Top housing of a waterproof steering servo; it also carries the servo in the car. Datum: middle of the case base, x toward the motor, z up; mm.
- Body below: 40.5×20, R1, top face z 24, with a sealing cord 0.4 to 1.35 inside the outline and a lip 37.8×17.3×1, corners cut along x+y=22.2.
- Car: four Ø4.4 holes on 49×10, underside z 28.2. The horn turns above z 40.
- Output, x −9.6: shaft Ø5.92, O-ring 5.6×1.2, bush Ø9.3 over its knurl, z 35.4 to 37.4, 55 N sideways; wheel Ø16.8 up to z 31.5.
- Its lug, 26° wide, radius 7, z 31.5 to 34.5, points to −x at centre and must stop at ±100° under 0.36 N m.
- Ø1.5 pins end at z 37.7 (x 2) and 37.6 (x 11). Their gears, up to Ø15.33, end at z 35.4.
- Four Ø2 self-tapping screws at (±17.5, ±7.25), tips z 31.6.
- Label 10.2×15.8 on top.
- IP67; 100,000 yearly.

Screws cut their own thread here, a bush is pressed in and the mounting tabs carry the servo, so the cover is moulded in glass-filled nylon, PA6-GF30, with side walls of about 1.3 mm.

The bush seat is 9.05 mm across, 0.25 mm under the knurl's crests, and ends at a shoulder. Above it a 7.8 mm gland squeezes the O-ring by about 20%. Two bosses with 1.52 mm sockets steady the upper ends of the pins.

The stop blocks start at z 32, clear of the wheel, and overlap the lug by 2.5 mm. At most they take 0.36 / 0.00575 = 63 N over some 6 mm², or 10 MPa.

The tabs are 2.3 mm thick, each with a gusset and a blended root. The parting line climbs to their underside, so the mould opens straight. The roof follows the gears, higher under the label's panel, where it closes the far pin's socket.

The model, in CadQuery:

```python
"""Gear cover."""

import cadquery as cq
from math import cos, radians, sin, tan

LENGTH, WIDTH, CORNER_R = 40.5, 20, 1
Z_SEAM = 24
DRAFT = 0.5
EDGE_R, ROOT_R, SEAM_BEVEL = 0.25, 0.4, 0.1
OUTPUT_X = -9.6
MIDDLE_X = 2
FAR_X = MIDDLE_X + 9
TRAVEL = 100  # each way from centre
Z_SHOULDER, KNEE_X, KNEE_R, Z_NOSE, SHOULDER_R = 37.4, 4.5, 30, 34.5, 0.45
HEEL_X, Z_HEEL = -17.6, 35.3
ROOF_W, ROOF_X, Z_ROOF = 17.4, -18.6, 38.1
Z_HOOD, HOOD_X, HOOD_LEAN = 38, 17.6, 28
PANEL_X, PANEL_L, PANEL_W, Z_PANEL = 11.65, 11.3, 17, 38.8
LABEL_L = 10.2
LABEL_W = 15.8
LABEL_T = 0.15
BOSS_FOOT_D, BOSS_TOP_D, Z_BOSS = 13, 11, 39.7
CAP_D, Z_CAP, MOAT_D = 4.8, 39.1, 7.1
CHANNEL_W, CHANNEL_L, RIB_W = 3.6, 16.3, 0.8
TAB_SPAN, TAB_W, TAB_T, Z_TAB, TAB_R = 56, 18, 2.3, 28.2, 0.4
MOUNT_PITCH_X, MOUNT_PITCH_Y, MOUNT_D = 49, 10, 4.4  # standard servo mounting pattern
GUSSET_L, GUSSET_W, GUSSET_H, GUSSET_TIP_L, GUSSET_TIP_H = 3.7, 1.2, 1.3, 0.6, 0.7
PARTING_X, PARTING_STEP = 18.3, 0.12  # the parting line climbs to the tabs here
COVER_WALL, ROOF_T, Z_CEILING, Z_HOOD_CEILING = 1.3, 1.1, 36.4, 37.3
COVER_CORNER = 22.3
Z_COVER_BOSS, PIN_BOSS_D, PIN_SOCKET_D = 35.5, 3.6, 1.52
STOP_R0, STOP_R1, STOP_ANGLE, Z_STOP = 4.5, 8.2, 25, 32
LEAD_IN = 0.3
SCREW_INSET = 2.75
SCREW_THREAD_L = 9
SCREW_PITCH = 0.8
SCREW_CLEAR_D = 2.2
PILOT_D = 1.65
SCREWS = [(i * (LENGTH / 2 - SCREW_INSET), j * (WIDTH / 2 - SCREW_INSET)) for i in (-1, 1) for j in (-1, 1)]
GLAND_D = 7.8
GLAND_H = 1.5
Z_TOWER_CEILING = 25.3
SEAT_FLOOR = 0.8
LONG_PIN_L, Z_LONG_PIN, SHORT_PIN_L, Z_SHORT_PIN = 17, 20.7, 11.5, Z_TOWER_CEILING + SEAT_FLOOR
LUG_ANGLE = 26
BUSH_BORE, BUSH_D, BUSH_L, Z_BUSH = 6, 9.3, 2, 35.4  # BUSH_D over the knurl
BUSH_PRESS = 0.25
SEAT_PLAY = 0.2


def level(z, x=0):
    return cq.Workplane("XY", origin=(x, 0, z))


def side_view(*points):
    return cq.Workplane("XZ").polyline(points).close()


def polar(radius, angle):
    return radius * cos(radians(angle)), radius * sin(radians(angle))


def lean(height):
    """How far a drafted wall moves over that height."""
    return height * tan(radians(DRAFT))


def rounded(length, width, radius):
    return cq.Sketch().rect(length, width).vertices().fillet(radius)


def case_outline(z, inset=0):
    return level(z).placeSketch(rounded(LENGTH - 2 * inset, WIDTH - 2 * inset, CORNER_R - inset))


def octagon(z, length, width, corner):
    """A rectangle whose corners are cut off along x + y = corner, to pass inside the case screws."""
    x, y = length / 2, width / 2
    return level(z).placeSketch(cq.Sketch().rect(length, width).vertices().chamfer(x + y - corner))


def sector(z, x, r0, r1, start, end):
    middle = (start + end) / 2
    return (
        level(z, x)
        .moveTo(*polar(r0, start))
        .lineTo(*polar(r1, start))
        .threePointArc(polar(r1, middle), polar(r1, end))
        .lineTo(*polar(r0, end))
        .threePointArc(polar(r0, middle), polar(r0, start))
        .close()
    )


def cover_skin():
    """The gear cover's outside, as one solid."""
    end, hood_start = LENGTH / 2, MIDDLE_X - RIB_W / 2

    # Walls, with the shoulders falling to the motor end and a bevel at the output end
    side = (
        side_view((-end, Z_SEAM), (end, Z_SEAM), (end, Z_NOSE), (KNEE_X, Z_SHOULDER), (HEEL_X, Z_SHOULDER), (-end, Z_HEEL))
        .extrude(WIDTH, both=True)
        .edges(cq.selectors.NearestToPointSelector((KNEE_X, 0, Z_SHOULDER)))
        .fillet(KNEE_R)
    )
    skin = (
        case_outline(Z_SEAM, SEAM_BEVEL)
        .extrude(SEAM_BEVEL, taper=-45)
        .union(case_outline(Z_SEAM + SEAM_BEVEL).extrude(Z_ROOF - Z_SEAM, taper=2 * DRAFT))
        .intersect(side)
        .edges()
        .filter(lambda e: e.BoundingBox().zmin > Z_NOSE - 0.5 and (abs(e.Center().y) > 1 or abs(e.Center().x) > end - 1))
        .fillet(SHOULDER_R)
    )

    # Roof plate round the output
    roof_l = MIDDLE_X - CHANNEL_W / 2 - ROOF_X
    roof = (
        level(Z_HEEL, ROOF_X + roof_l / 2)
        .placeSketch(rounded(roof_l, ROOF_W, TAB_R))
        .extrude(Z_ROOF - Z_HEEL)
        .edges(">Z")
        .fillet(EDGE_R)
    )
    skin = skin.union(roof)

    # Hood over the far gears, with the label's panel on it
    foot = Z_NOSE - 0.4
    hood = (
        level(foot, (hood_start + end) / 2)
        .rect(end - hood_start, ROOF_W + 2 * lean(Z_HOOD - foot))
        .extrude(Z_HOOD - foot, taper=DRAFT)
        .intersect(
            side_view((0, foot), (HOOD_X + (Z_HOOD - foot) * tan(radians(HOOD_LEAN)), foot), (HOOD_X, Z_HOOD), (0, Z_HOOD))
            .extrude(WIDTH, both=True)
        )
        .edges()
        .filter(lambda e: e.Center().z > foot + 0.1)
        .fillet(EDGE_R - 0.1)
    )
    panel = (
        level(Z_HOOD, PANEL_X)
        .placeSketch(rounded(PANEL_L, PANEL_W, TAB_R))
        .extrude(Z_PANEL - Z_HOOD, taper=4 * DRAFT)
        .edges(">Z")
        .fillet(EDGE_R - 0.1)
    )
    label = level(Z_PANEL, PANEL_X).placeSketch(rounded(LABEL_L + 0.4, LABEL_W + 0.4, TAB_R)).extrude(-LABEL_T)
    skin = skin.union(hood).union(panel).cut(label)

    # Moat and channel round the cap, crossed by a rib
    moat = (
        level(Z_SHOULDER, MIDDLE_X)
        .circle(MOAT_D / 2)
        .extrude(1)
        .union(level(Z_SHOULDER, MIDDLE_X + CHANNEL_W / 4).rect(CHANNEL_W / 2, CHANNEL_L).extrude(1))
        .cut(level(Z_SHOULDER, MIDDLE_X).rect(RIB_W, WIDTH).extrude(1))
    )
    cap = level(Z_CEILING, MIDDLE_X).circle(CAP_D / 2).extrude(Z_CAP - Z_CEILING).edges(">Z").fillet(EDGE_R)
    skin = skin.cut(moat).union(cap)

    # Output boss, blended at its rim and into the roof
    skin = (
        skin.union(cq.Solid.makeCone(BOSS_FOOT_D / 2, BOSS_TOP_D / 2, Z_BOSS - Z_ROOF, cq.Vector(OUTPUT_X, 0, Z_ROOF)))
        .edges("%CIRCLE")
        .filter(lambda e: e.Center().z > Z_ROOF - 0.01 and e.radius() > BOSS_TOP_D / 2 - 0.1)
        .fillet(ROOT_R)
    )

    # Under the tabs the end walls are drafted downward, behind a small step
    drop = Z_TAB - Z_SEAM
    skin = skin.cut(
        level(Z_SEAM)
        .rect(TAB_SPAN, WIDTH + 2)
        .extrude(drop)
        .cut(level(Z_SEAM).rect(2 * PARTING_X, WIDTH + 2).extrude(drop))
        .cut(case_outline(Z_SEAM, PARTING_STEP + lean(drop)).extrude(drop, taper=-DRAFT))
    )

    # Mounting tabs, each blended into its wall, with a gusset and two holes
    top = Z_TAB + TAB_T
    wall = end - 2 * lean(top - Z_SEAM)
    roots = (
        side_view((wall - 1, top - 1), (wall + 1, top - 1), (wall + 1, top), (wall, top), (wall - lean(4), top + 1), (wall - 1, top + 1))
        .extrude(TAB_W / 2 - ROOT_R, both=True)
        .edges(cq.selectors.NearestToPointSelector((wall, 0, top)))
        .fillet(ROOT_R)
        .mirror("YZ", union=True)
    )
    tabs = (
        level(Z_TAB)
        .placeSketch(rounded(TAB_SPAN, TAB_W, TAB_R))
        .extrude(TAB_T, taper=2 * DRAFT)
        .edges(">Z")
        .fillet(EDGE_R)
        .union(roots)
        .cut(level(top).rarray(MOUNT_PITCH_X, MOUNT_PITCH_Y, 2, 2).circle(MOUNT_D / 2).extrude(-TAB_T))
    )
    tip = end + GUSSET_L
    gussets = (
        side_view((end - 1, top - 1), (tip, top - 1), (tip, top), (tip - GUSSET_TIP_L, top + GUSSET_TIP_H),
                  (end, top + GUSSET_H), (end - 1, top + GUSSET_H))
        .extrude(GUSSET_W / 2, both=True)
        .edges()
        .filter(lambda e: e.Center().z > top + 0.1 and abs(e.Center().y) > 0.1 and e.Center().x > end - 0.9)
        .fillet(EDGE_R)
        .mirror("YZ", union=True)
    )
    return skin.union(tabs).union(gussets)


end, wall = LENGTH / 2, ROOF_T

# Gear room, following the shoulders and rising under the hood
start = PANEL_X - PANEL_L / 2 + wall
slope = [(HOOD_X - wall / cos(radians(HOOD_LEAN)) + (Z_HOOD - z) * tan(radians(HOOD_LEAN)), z) for z in (Z_STOP, Z_HOOD)]
hood_room = (
    level(Z_STOP, (start + end) / 2)
    .rect(end - start, ROOF_W - 2 * wall)
    .extrude(Z_HOOD_CEILING - Z_STOP, taper=DRAFT)
    .intersect(side_view((0, Z_STOP), *slope, (0, Z_HOOD)).extrude(WIDTH / 2, both=True))
)
gear_room = (
    side_view((-end, Z_SEAM), (end, Z_SEAM), (end, Z_NOSE - wall), (KNEE_X, Z_CEILING), (HEEL_X + 0.5, Z_CEILING), (-end, Z_HEEL - 1.4))
    .extrude(WIDTH / 2, both=True)
    .union(hood_room)
    .intersect(
        octagon(Z_SEAM, LENGTH - 2 * COVER_WALL, WIDTH - 2 * COVER_WALL, COVER_CORNER)
        .extrude(Z_ROOF - Z_SEAM, taper=DRAFT)
    )
)
cover = cover_skin().cut(gear_room)

# Bosses for the bush and the two pins, and the two travel stops
cover = cover.union(level(Z_BUSH, OUTPUT_X).circle(BUSH_D / 2 + wall).extrude(Z_CEILING - Z_BUSH + 0.2))
for x in (MIDDLE_X, FAR_X):
    cover = cover.union(level(Z_COVER_BOSS, x).circle(PIN_BOSS_D / 2).extrude(Z_HOOD_CEILING - Z_COVER_BOSS + 0.1))
face = 180 - TRAVEL - LUG_ANGLE / 2
for start in (face - STOP_ANGLE, -face):
    stop = sector(Z_STOP, OUTPUT_X, STOP_R0, STOP_R1, start, start + STOP_ANGLE)
    cover = cover.union(stop.extrude(Z_CEILING - Z_STOP + 0.2, taper=-DRAFT))

# Bush seat, O-ring gland and shaft hole
seat, shoulder, way = (BUSH_D - BUSH_PRESS) / 2, Z_BUSH + BUSH_L, (BUSH_BORE + LEAD_IN) / 2
cover = cover.cut(
    cq.Workplane("XZ", origin=(OUTPUT_X, 0, 0))
    .polyline([(0, Z_BUSH), (seat + 0.15, Z_BUSH), (seat, Z_BUSH + LEAD_IN), (seat, shoulder), (GLAND_D / 2 + 0.1, shoulder),
               (GLAND_D / 2, shoulder + 0.2), (GLAND_D / 2, shoulder + GLAND_H), (way, shoulder + GLAND_H),
               (way, Z_BOSS), (0, Z_BOSS)])
    .close()
    .revolve(360, (0, 0, 0), (0, 1, 0))
)

# Pin sockets and the screws' pilot holes, each with a lead-in
for x, pin_top in ((MIDDLE_X, Z_LONG_PIN + LONG_PIN_L), (FAR_X, Z_SHORT_PIN + SHORT_PIN_L)):
    cover = cover.cut(level(Z_COVER_BOSS, x).circle(PIN_SOCKET_D / 2).extrude(pin_top + SEAT_PLAY - Z_COVER_BOSS))
    cover = cover.cut(cq.Solid.makeCone(PIN_SOCKET_D / 2 + LEAD_IN, PIN_SOCKET_D / 2, LEAD_IN, cq.Vector(x, 0, Z_COVER_BOSS)))
mouth = PILOT_D / 2 + lean(SCREW_THREAD_L / 2)
for x, y in SCREWS:
    depth = (Z_NOSE - 0.7 if x > 0 else Z_HEEL + 0.4) - Z_SEAM  # cored up to the roof
    cover = cover.cut(cq.Solid.makeCone(mouth, mouth - lean(depth), depth, cq.Vector(x, y, Z_SEAM)))
    cover = cover.cut(cq.Solid.makeCone(SCREW_CLEAR_D / 2, PILOT_D / 2, SCREW_PITCH, cq.Vector(x, y, Z_SEAM)))

result = cover
```
